The elbow of a robot arm needs a body that holds four motors and the elbow's gears, and carries the forearm. It hangs 700 mm from the shoulder, so weight counts.

Datum: where the elbow axis crosses the forearm's. x runs along the forearm, y along the elbow axis, z up.

- Gears in oil, between y -82 (a cover's joint) and -35: a wheel 146 mm across on the axis, and one 109 mm across at x -81.
- Bearings: a 55 mm cup with its back at y -21; a 20 x 12 mm needle cup at x -81, from y -35.
- Elbow motor: 80 mm square, 50 mm spigot, face at y -17, centred at x -98, z -56; it must shift 0.25 mm to set its mesh.
- Three motors, 58 mm square and 100 mm long, faces at x 116, at (y, z) = (5, -80), (18, 41), (41, -19).
- The forearm's oil-filled gear case joins at x 130; a 12 x 8 mm needle cup sits there at (-32, -49).
- Torque: 300 N m. Paint mist outside; 1,500 a year.

Oil on two sides and dry motors between them decide the shape. The housing is one aluminium casting with two cored rooms: a gear chamber open to one side and a motor bay open to the other, with a 7 mm wall between. Sand cores make both, and machining from three sides reaches every seat.

The chamber is milled to radii of 75 and 56 mm, about 2 mm clear of each wheel. Outer walls taper with the draft from 8 to about 6 mm, to save weight at the end of a long lever.

The front wall is 14 mm thick at the three small motors. It closes the forearm's gear case, and the motors are screwed to it from the dry bay, so one can be changed with the forearm in place. Each spigot bore is 0.5 mm wide of its motor, which lets the fitter slide the motor into mesh; an O-ring in a recess seals the gap. Five M8 threads and two pin holes take the forearm.

CAD program (FreeCAD, mm):

```python
"""Elbow housing."""

import math
import FreeCAD as App
import Part
from FreeCAD import Vector

AXLE_3_Y = -112
DRAFT = 1.5


def polar(radius, angle, about=(0, 0)):
    return (about[0] + radius * math.cos(math.radians(angle)), about[1] + radius * math.sin(math.radians(angle)))


def circle_of(count, diameter, start=0, about=(0, 0)):
    return [polar(diameter / 2, start + 360 * k / count, about) for k in range(count)]


def oblong(x0, y0, x1, y1, r):
    return [(x0 + r, y0 + r, r), (x1 - r, y0 + r, r), (x1 - r, y1 - r, r), (x0 + r, y1 - r, r)]


def in_space(way, point, level):
    a, b = point[:2]
    return Vector(level, a, b) if way[-1] == "X" else Vector(a, level, b)


def belt_corners(circles, grow=0):
    """For each circle (x, y, r) of an anticlockwise outline: the start, middle and end of its arc. A negative r is a hollow corner."""
    circles = [(x, y, r + grow) for x, y, r in circles]
    outward = [math.degrees(math.atan2(b[1] - a[1], b[0] - a[0]) - math.acos((a[2] - b[2]) / math.dist(a[:2], b[:2]))) for a, b in zip(circles, circles[1:] + circles[:1])]
    sweeps = [(outward[k] - outward[k - 1]) % math.copysign(360, c[2]) for k, c in enumerate(circles)]
    return [[polar(c[2], outward[k - 1] + share * sweeps[k], c[:2]) for share in (0, 0.5, 1)] for k, c in enumerate(circles)]


def belt(circles, grow, axis, level):
    """The outline that a belt takes round these circles."""
    if len(circles) == 1:
        return Part.Wire(Part.makeCircle(circles[0][2] + grow, in_space(axis, circles[0], level), in_space(axis, (0, 0), 1)))
    arcs = [[in_space(axis, p, level) for p in corner] for corner in belt_corners(circles, grow)]
    edges = []
    for a, b in zip(arcs, arcs[1:] + arcs[:1]):
        edges += [Part.Arc(*a).toShape(), Part.makeLine(a[2], b[0])]
    return Part.Wire(edges)


def slab(axis, circles, z0, z1, edge=0, draft=DRAFT, grow=0):
    """An outline drawn from z0 to z1 with draft, and its edge at z1 rounded."""
    normal = in_space(axis, (0, 0), 1)
    if draft:
        ends = [belt(circles, grow - abs(z - z0) * math.tan(math.radians(draft)), axis, z) for z in (z0, z1)]
        solid = Part.makeLoft(ends, True, True)
    else:
        solid = Part.Face(belt(circles, grow, axis, z0)).extrude(normal * (z1 - z0))
    if edge:
        solid = solid.makeFillet(edge, [e for e in solid.Edges if abs(e.CenterOfMass.dot(normal) - z1) < 1e-4])
    return solid


def across(circles, y0, y1, edge=0, draft=DRAFT, grow=0):
    """The same for an outline in x and z, drawn along y."""
    return slab("Y", circles, y0, y1, edge, draft, grow)


def along(circles, x0, x1, edge=0, draft=DRAFT, grow=0):
    """The same for an outline in y and z, drawn along x."""
    return slab("X", circles, x0, x1, edge, draft, grow)


def parted(circles, right, left, edges=(0, 0), parting=0, grow=0):
    """Two halves of an outline in x and z, drafted away from their parting."""
    return [across(circles, parting, y, edge, grow=grow) for y, edge in zip((right, left), edges)]


def blend(part, solid, radius):
    """Adds to the part, with a fillet where the two meet."""
    joined = part.fuse(solid).removeSplitter()
    old = Part.Compound(part.Edges + solid.Edges)
    seam = []
    for e in joined.Edges:
        middle = e.valueAt((e.FirstParameter + e.LastParameter) / 2)
        if old.distToShape(Part.Vertex(middle))[0] > 1e-3:
            seam.append(e)
    return joined.makeFillet(radius, seam)


def slot(a, b, width):
    return [(*a, width / 2), (*b, width / 2)]


COARSE = {3: 0.5, 4: 0.7, 5: 0.8, 6: 1, 8: 1.25, 10: 1.5, 12: 1.75, 16: 2}
DRILL_POINT, LEAD_IN, FACING_HEIGHT, FACING_MARGIN = 140, 0.6, 14, 4
CENTRE = [(0, 0)]


def outward(way):
    return in_space(way, (0, 0), int(way[0] + "1"))


def spun(way, points, top, profile):
    """A profile of (radius, z) revolved at each point of a side, with its z pointing out of the work."""
    x, z = in_space(way, (1, 0), 0), outward(way)
    solids = []
    for point in points:
        at = in_space(way, point, top)
        corners = [at + x * r + z * h for r, h in profile]
        solids.append(Part.Face(Part.makePolygon(corners + corners[:1])).revolve(at, z, 360))
    return solids


def bores(way, points, d, top, floor):
    """flat-bottomed, with play"""
    depth = abs(top - floor)
    return spun(way, points, top, [(0, -depth), (d / 2, -depth), (d / 2, 0), (0, 0)])


def seats(way, points, d, top, floor):
    """fine-bored, with a lead-in"""
    r, depth = d / 2, abs(top - floor)
    return spun(way, points, top, [(0, -depth), (r, -depth), (r, -LEAD_IN), (r + LEAD_IN, 0), (0, 0)])


def drill_tip(d, depth):
    return [(0, -depth - d / 2 / math.tan(math.radians(DRILL_POINT / 2))), (d / 2, -depth)]


def drilled(way, points, d, top, depth):
    return spun(way, points, top, [*drill_tip(d, depth), (d / 2, 0), (0, 0)])


def widened(way, points, d, top, depth, pilot, pilot_depth):
    """A pilot hole that is tapped or reamed to a lesser depth."""
    return spun(way, points, top, [*drill_tip(pilot, pilot_depth), (pilot / 2, -depth), (d / 2, -depth), (d / 2, 0), (0, 0)])


def reamed(way, points, d, top, depth):
    return widened(way, points, d, top, depth, d - 0.2, depth + 1)


def tapped(way, points, d, top, depth):
    pitch = COARSE[d]
    return widened(way, points, d, top, depth, d - pitch, depth + 2 * pitch)


def centres(gear, other):
    """Distance between the axes of two gears (module, teeth)."""
    return gear[0] * (gear[1] + other[1]) / 2


ELBOW_MOTOR_CORNER, ELBOW_MOTOR_SPIGOT, ELBOW_MOTOR_CIRCLE, ELBOW_MOTOR_SCREW = 104, 50, 90, 5
WRIST_MOTOR_SPIGOT, WRIST_MOTOR_CIRCLE, WRIST_MOTOR_SCREW = 40, 63, 4
MOTOR_SPIGOT = 3
MOTOR_FLOAT = 0.5
PRESS = 0.03
RING_RECESS = 5.5
RING_DEPTH = 1.55


def over(d):
    """A journal that a bearing's ring is pressed on."""
    return round(d + 0.01 + (d / 3000 if d >= 30 else 0), 2)


def under(d):
    """A seat that a bearing's ring is pressed into."""
    return round(2 * d - over(d), 2)


ELBOW_TAIL_BEARING = (30, 55, 17)
NEEDLE = {"HK0808": (8, 12, 8), "HK1412": (14, 20, 12)}
STROKE_ON = 2.5
ELBOW_MOTOR_PINION, ELBOW_FIRST, ELBOW_PINION, ELBOW_WHEEL = (0.7, 12), (0.7, 154), (1.5, 12), (1.5, 96)
ELBOW_TAIL = AXLE_3_Y + 74 + ELBOW_TAIL_BEARING[2]
ELBOW_FLOOR = AXLE_3_Y + 77
ELBOW_SHAFT_END = AXLE_3_Y + 89.5
ELBOW_MOTOR_FACE = AXLE_3_Y + 95
DOWEL_SUNK = 8
PAD_POCKET, PAD_THICKNESS, PAD_PROUD = 11, 1, 0.3  # the hard pad on which a spring's plunger turns


def clear(screw):
    return {3: 3.4, 4: 4.5, 5: 5.5, 6: 6.6, 8: 9, 10: 11, 12: 13.5, 16: 18}[screw]


SHAFT_3 = polar(centres(ELBOW_WHEEL, ELBOW_PINION), 180)
MOTOR_3 = polar(centres(ELBOW_FIRST, ELBOW_MOTOR_PINION), 253, SHAFT_3)
MOTOR_3_SCREWS = circle_of(4, ELBOW_MOTOR_CIRCLE, 253 + 45, MOTOR_3)


def sliding_seat(way, name, at, top, floor, end):
    """The seat of one of the pinion shaft's bearings, and room behind it for the shaft to slide into. A drawn cup in aluminium has the tighter fit, R6."""
    bore, outside, _ = NEEDLE[name]
    return seats(way, [at], outside - PRESS, top, floor) + bores(way, [at], max(round(0.7 * bore + 0.3 * outside), PAD_POCKET), floor, end)


def sprung_seat(way, name, at, top, pad):
    """The same at the spring's end, with the pad's pocket."""
    return (sliding_seat(way, name, at, top, top - NEEDLE[name][2], pad - PAD_PROUD)
            + bores(way, [at], PAD_POCKET, pad - PAD_PROUD, pad - PAD_THICKNESS))


def motor_seat(way, at, spigot, face, floor):
    """The recess of the O-ring and the spigot's bore, cut from the motor's side."""
    return bores(way, [at], spigot + RING_RECESS, face, face - RING_DEPTH) + bores(way, [at], spigot + MOTOR_FLOAT, face - RING_DEPTH, floor)


ELBOW_FRONT = 130
WRIST_MOTOR_FACE = 116
ROLL_MOTOR_PINION, ROLL_FIRST, ROLL_PINION, ROLL_WHEEL = (0.8, 15), (0.8, 105), (1, 14), (1, 104)
TRANSFER_PINION = (1, 29)
TRANSFER_WHEEL = (1, 61)
TO_ROLL_SHAFT, TO_MOTOR_4, TO_MOTOR_5, TO_MOTOR_6 = 237, -39, 67, -25
ROLL_SHAFT_AT = polar(centres(ROLL_WHEEL, ROLL_PINION), TO_ROLL_SHAFT)
WRIST_MOTORS = [polar(centres(ROLL_FIRST, ROLL_MOTOR_PINION), TO_MOTOR_4, ROLL_SHAFT_AT), *(polar(centres(TRANSFER_WHEEL, TRANSFER_PINION), way) for way in (TO_MOTOR_5, TO_MOTOR_6))]
WRIST_MOTOR_SCREWS = [p for at in WRIST_MOTORS for p in circle_of(4, WRIST_MOTOR_CIRCLE, 45, at)]
ROLL_PAD = 118
STOCK = 3  # machining stock
ELBOW_SEAM, ELBOW_FACE, ELBOW_RIGHT, ELBOW_LEFT = -82, -102, -74, 82
ELBOW_SIDE = [(-134, 83, 24), (26, -5, 205), (-120, -102, 31), (115, -111, 21), (126, 74, 10), (-10, 10, 100)]
ELBOW_CASE = [(-126, 72, 19), (30, -5, 192), (-128, -62, 25), (0, 0, 93), (104, -40, 10), (104, 46, 10), (0, 0, 93)]
TONGUE = oblong(108, -54, ELBOW_FRONT + STOCK + 1, 58, 4)
CHEEK = oblong(115, -115, ELBOW_FRONT + STOCK + 1, -40, 4)  # under the tongue the front wall follows the nose, and closes its gear case


def elbow_skin():
    right, left = parted(ELBOW_SIDE, ELBOW_RIGHT, ELBOW_LEFT + STOCK, (7, 0))
    housing = right.fuse(left).removeSplitter()
    housing = blend(housing, across(ELBOW_CASE, ELBOW_RIGHT + 10, ELBOW_SEAM - STOCK, grow=0.5), 5)
    tongue, cheek = (across(outline, ELBOW_RIGHT + 12, ELBOW_FACE + 1) for outline in (TONGUE, CHEEK))
    return housing.fuse([tongue, cheek.common(along(NOSE_REAR, 0, NOSE_BOX, draft=0))]).removeSplitter()


NOSE_BOX = 194
NOSE_REAR = [(-88, -40, 13), (-36, -52, 56), (44, -74, 34), (56, 56, 22), (-58, 58, 20), (-88, 44, 13)]


def pads(prism, points, radius, a, b):
    return [prism([(*p, radius)], a, b, draft=0) for p in points]


ELBOW_CHAMBER, CHAMBER_STOCK = [(0, 0, 75), (*SHAFT_3, 56), (*MOTOR_3, 14)], 2  # milled round both wheels
ELBOW_TAIL_BOSS = ELBOW_TAIL + 7
ELBOW_SCREWS = [(-128, -62), (-137, -28), (-131, 38), (-109, 62), (-78, 70), (27, 77), (56, 62), (82, 17), (69, -47), (10, -82), (-50, -79)]
ELBOW_REAR_SCREW = (-152, 6)
ELBOW_DOWELS = [(40, -72), (-132, 72)]
ELBOW_BAY_SCREWS = [(-138, 91), (-167, 10), (-112, -121), (-10, -121), (90, -120), (122, -20), (70, 83), (-30, 97)]
ELBOW_EARTH, ELBOW_EARTH_SEAT = (-90, 86), 50
NOSE_SCREWS = [(-92, -42), (-92, 25), (-70, 48), (58, 46), (56, -72)]
NOSE_DOWELS = [(-70, 20), (66, 14)]
MOTOR_PAD_TOP, MOTOR_PAD_RUN_OUT = 68, 11
FIXTURE_HOLES = [(-116, 76), (-150, -14), (98, -32), (96, 40)]  # closed by the gear cover


def right_side():
    way = "-Y"
    cuts = [across(oblong(-175, -105, 114.5, 105, 11), ELBOW_SEAM, ELBOW_FACE, draft=0)]
    for x, z, r in ELBOW_CHAMBER[:2]:
        cuts += bores(way, [(x, z)], 2 * r, ELBOW_SEAM, ELBOW_FLOOR)
    cuts += seats(way, CENTRE, under(ELBOW_TAIL_BEARING[1]), ELBOW_FLOOR, ELBOW_TAIL)
    cuts += sliding_seat(way, "HK1412", SHAFT_3, ELBOW_FLOOR, ELBOW_FLOOR + NEEDLE["HK1412"][2], ELBOW_SHAFT_END + STROKE_ON)
    cuts += bores(way, CENTRE, 48, ELBOW_TAIL, ELBOW_TAIL + 2)
    cuts += tapped(way, [*ELBOW_SCREWS, ELBOW_REAR_SCREW], 6, ELBOW_SEAM, 12)
    cuts += reamed(way, ELBOW_DOWELS, 6, ELBOW_SEAM, DOWEL_SUNK)
    cuts += drilled(way, FIXTURE_HOLES, clear(5), ELBOW_SEAM, 19)
    return cuts


def left_side():
    way = "+Y"
    cuts = [across(ELBOW_SIDE, ELBOW_LEFT, ELBOW_LEFT + FACING_HEIGHT, draft=0, grow=FACING_MARGIN),
            across(oblong(WRIST_MOTOR_FACE - 24, -121, WRIST_MOTOR_FACE, MOTOR_PAD_TOP + MOTOR_PAD_RUN_OUT, 10.5), -25, ELBOW_LEFT, draft=0)]
    cuts += bores(way, [MOTOR_3], ELBOW_MOTOR_CORNER + 4, ELBOW_MOTOR_FACE + 9, ELBOW_MOTOR_FACE)
    cuts += motor_seat(way, MOTOR_3, ELBOW_MOTOR_SPIGOT, ELBOW_MOTOR_FACE, ELBOW_MOTOR_FACE - MOTOR_SPIGOT - 1)
    cuts += bores(way, [MOTOR_3], 20, ELBOW_MOTOR_FACE, ELBOW_FLOOR - 4)
    cuts += tapped(way, MOTOR_3_SCREWS, ELBOW_MOTOR_SCREW, ELBOW_MOTOR_FACE, 10)
    cuts += tapped(way, ELBOW_BAY_SCREWS, 6, ELBOW_LEFT, 12)
    cuts += bores(way, [ELBOW_EARTH], 22, ELBOW_EARTH_SEAT + 3, ELBOW_EARTH_SEAT)
    cuts += tapped(way, [ELBOW_EARTH], 6, ELBOW_EARTH_SEAT, 11)
    return cuts


def front_side():
    way = "+X"
    cuts = [along(oblong(ELBOW_FACE, -135, ELBOW_LEFT, 90, 5), ELBOW_FRONT, ELBOW_FRONT + FACING_HEIGHT, draft=0, grow=FACING_MARGIN)]
    cuts += bores(way, WRIST_MOTORS, WRIST_MOTOR_SPIGOT + MOTOR_FLOAT, ELBOW_FRONT, WRIST_MOTOR_FACE - 1)
    # on the far side of the wall, cut through its bore
    cuts += pads(along, WRIST_MOTORS, (WRIST_MOTOR_SPIGOT + RING_RECESS) / 2, WRIST_MOTOR_FACE + RING_DEPTH, WRIST_MOTOR_FACE + RING_DEPTH - 8)
    cuts += sprung_seat(way, "HK0808", ROLL_SHAFT_AT, ELBOW_FRONT, ROLL_PAD)
    cuts += tapped(way, WRIST_MOTOR_SCREWS, WRIST_MOTOR_SCREW, ELBOW_FRONT, ELBOW_FRONT - WRIST_MOTOR_FACE + 2)  # through, with sealed threads
    cuts += tapped(way, NOSE_SCREWS, 8, ELBOW_FRONT, 19)
    cuts += reamed(way, NOSE_DOWELS, 6, ELBOW_FRONT, DOWEL_SUNK)
    return cuts


def elbow_room():
    """The gear chamber of axis 3 and the bay of four motors"""
    floor = ELBOW_FLOOR
    room = across(ELBOW_SIDE, ELBOW_LEFT + STOCK + 1, ELBOW_RIGHT + 9, draft=0, grow=-8)
    room = room.cut([along(oblong(-100, -150, 100, 150, 5), WRIST_MOTOR_FACE + 1, 150, draft=0),
                     along(oblong(-100, -110, 100, MOTOR_PAD_TOP, 5), WRIST_MOTOR_FACE - 2, 150, draft=0)]).removeSplitter()
    room = room.cut(across(ELBOW_CHAMBER, ELBOW_SEAM, floor + 7, 5, 0, 8)).removeSplitter()
    room = room.cut([*pads(across, CENTRE, 36, floor, ELBOW_TAIL_BOSS), *pads(across, [SHAFT_3], 18, floor, ELBOW_MOTOR_FACE + 2),
                     *pads(across, [MOTOR_3], ELBOW_MOTOR_CORNER / 2, floor + 2, ELBOW_MOTOR_FACE + 2),
                     *pads(across, [p for p in ELBOW_BAY_SCREWS if p[0] < WRIST_MOTOR_FACE], 8, ELBOW_LEFT - 19, ELBOW_LEFT + 9),
                     across(slot(ELBOW_EARTH, polar(20, 90, ELBOW_EARTH), 18), ELBOW_EARTH_SEAT - 17, ELBOW_EARTH_SEAT + 2, draft=0)]).removeSplitter()
    room = room.fuse(across(ELBOW_CHAMBER, ELBOW_SEAM - STOCK - 1, floor, 2, 0, -CHAMBER_STOCK)).removeSplitter()
    return room.fuse(pads(across, CENTRE, ELBOW_TAIL_BEARING[1] / 2 - STOCK, floor - 1, floor + 13)).removeSplitter()


piece = elbow_skin().cut(elbow_room()).removeSplitter()
for cuts in (right_side(), left_side(), front_side()):
    piece = piece.cut(cuts)

result = piece
Part.show(result)
```
